- Two alike join a lifting head to a crane's boom, one 483 mm above the other.
- Datum: centre of the front face.
- Upper one: a flange bolts to the front with 14 M12 screws, heads 21 mm over corners, at (±84, ±39), (±84, ±117), (±42, ±117) and (0, ±117). It passes on a tilting moment of about 12 kN·m. A 15 mm rib is welded across each of the channel's ends; the ribs' ears reach back and take the boom's pins. The boom tip between the ribs is 270 mm high.
- Lower one: holds two 48 mm crossbars, 280 mm long, 98 mm above and below centre and 78 mm behind the front.
- Two upright posts, inner faces 292 mm apart, are welded along both.
- Outdoors, handled; the tumbler takes 300 mm.
- 120 a year.

One shape can do both jobs if it is a channel: a flat web for the flange, and legs that reach back to posts and crossbars. The lower one simply leaves its bolt holes empty.

It is laser-cut from 6 mm S355 and folded four times by 45°, from the legs inward. The height is the boom tip's 270 mm with 2 mm of play, and the legs stand 292 mm apart outside and 280 mm inside, 110 mm deep. The web stays flat to 98 mm from the middle, so the screw heads at 84 mm sit 3 mm clear of the bends.

The moment puts 12 kN·m × 117 mm / 143,000 mm² = 9.8 kN on each screw of the outer rows. These lie only 19 mm from the channel's ends, where the welded ribs take their pull from the 6 mm web.

An 80 mm window and ten 28 mm holes lighten it. The holes in slanted faces and legs are drilled after folding. The piece just fits the tumbler.

The part in build123d (millimetres):

```python
"""Adapter channel. z runs from the web toward the boom."""

import math
from build123d import *

CLEAR = {3: 3.4, 4: 4.5, 5: 5.5, 6: 6.6, 8: 9, 10: 11, 12: 13.5}
CHANNEL_W, CHANNEL_WEB, CHANNEL_DEPTH, CHANNEL_H, CHANNEL_T, CHANNEL_BEND = 292, 212, 110, 272, 6, 14
CHANNEL_WINDOW = 80
CHANNEL_HOLE = 28
CHANNEL_HOLE_PITCH = 98
LEG_HOLE_IN = 32
FLANGE_HOLES = [(x, y) for x in (-84, 84) for y in (-117, -39, 39, 117)] + [(x, y) for x in (-42, 0, 42) for y in (-117, 117)]
UP = (Align.CENTER, Align.CENTER, Align.MIN)
CUT = Mode.SUBTRACT


def tan(angle):
    return math.tan(math.radians(angle))


def outline(*corners):
    """A polygon of (x, y) corners; (x, y, r) is a rounded one."""
    if sum(a[0] * b[1] - a[1] * b[0] for a, b in zip(corners, corners[1:] + corners[:1])) < 0:
        corners = corners[::-1]
    with BuildSketch(mode=Mode.PRIVATE) as shape:
        with BuildLine():
            Polyline(*[corner[:2] for corner in corners], close=True)
        make_face()
        for x, y, *radius in corners:
            if radius:
                fillet(shape.vertices().sort_by_distance((x, y, 0))[0], radius[0])
    return shape.sketch


def bore_through(d, *points, plane=Plane.XY):
    """Holes right through the piece in hand, square to the plane."""
    with Locations(*[plane.location * Pos(*point) for point in points]):
        Cylinder(d / 2, 3000, mode=CUT)


def pin_on(start, way, d, length, mode=Mode.ADD):
    """A cylinder on the piece in hand, from a point along a direction."""
    with Locations(Plane(start, z_dir=way)):
        Cylinder(d / 2, length, align=UP, mode=mode)


X = Vector(1, 0, 0)


def other_side(points):
    return [(-x, *rest) for x, *rest in reversed(points)]


FACET = (CHANNEL_W - CHANNEL_WEB) / 2
CHANNEL_ROWS = (-CHANNEL_HOLE_PITCH, 0, CHANNEL_HOLE_PITCH)
CHANNEL_HOLES = [(Vector(side * (CHANNEL_WEB + FACET) / 2, y, FACET / 2), Vector(-side, 0, 1).normalized()) for side in (-1, 1) for y in CHANNEL_ROWS] + \
                [(Vector(side * CHANNEL_W / 2, y, CHANNEL_DEPTH - LEG_HOLE_IN), -X * side) for side in (-1, 1) for y in CHANNEL_ROWS[::2]]


def channel_face(inset):
    """The corners of the channel's outer or inner face, from the web to the edge of one leg, as (x, z)."""
    radius, step = CHANNEL_BEND + CHANNEL_T - inset, inset * tan(22.5)
    return [(CHANNEL_WEB / 2 - step, inset, radius), (CHANNEL_W / 2 - inset, FACET + step, radius), (CHANNEL_W / 2 - inset, CHANNEL_DEPTH)]


def mirrored(half):
    return half + other_side(half)


with BuildPart() as part:
    extrude(Plane.XZ * outline(*mirrored(channel_face(0) + channel_face(CHANNEL_T)[::-1])), CHANNEL_H / 2, both=True)
    bore_through(CHANNEL_WINDOW, (0, 0))
    bore_through(CLEAR[12], *FLANGE_HOLES)
    for mouth, way in CHANNEL_HOLES:
        pin_on(mouth - way, way, CHANNEL_HOLE, CHANNEL_T + 2, CUT)

result = part.part
```
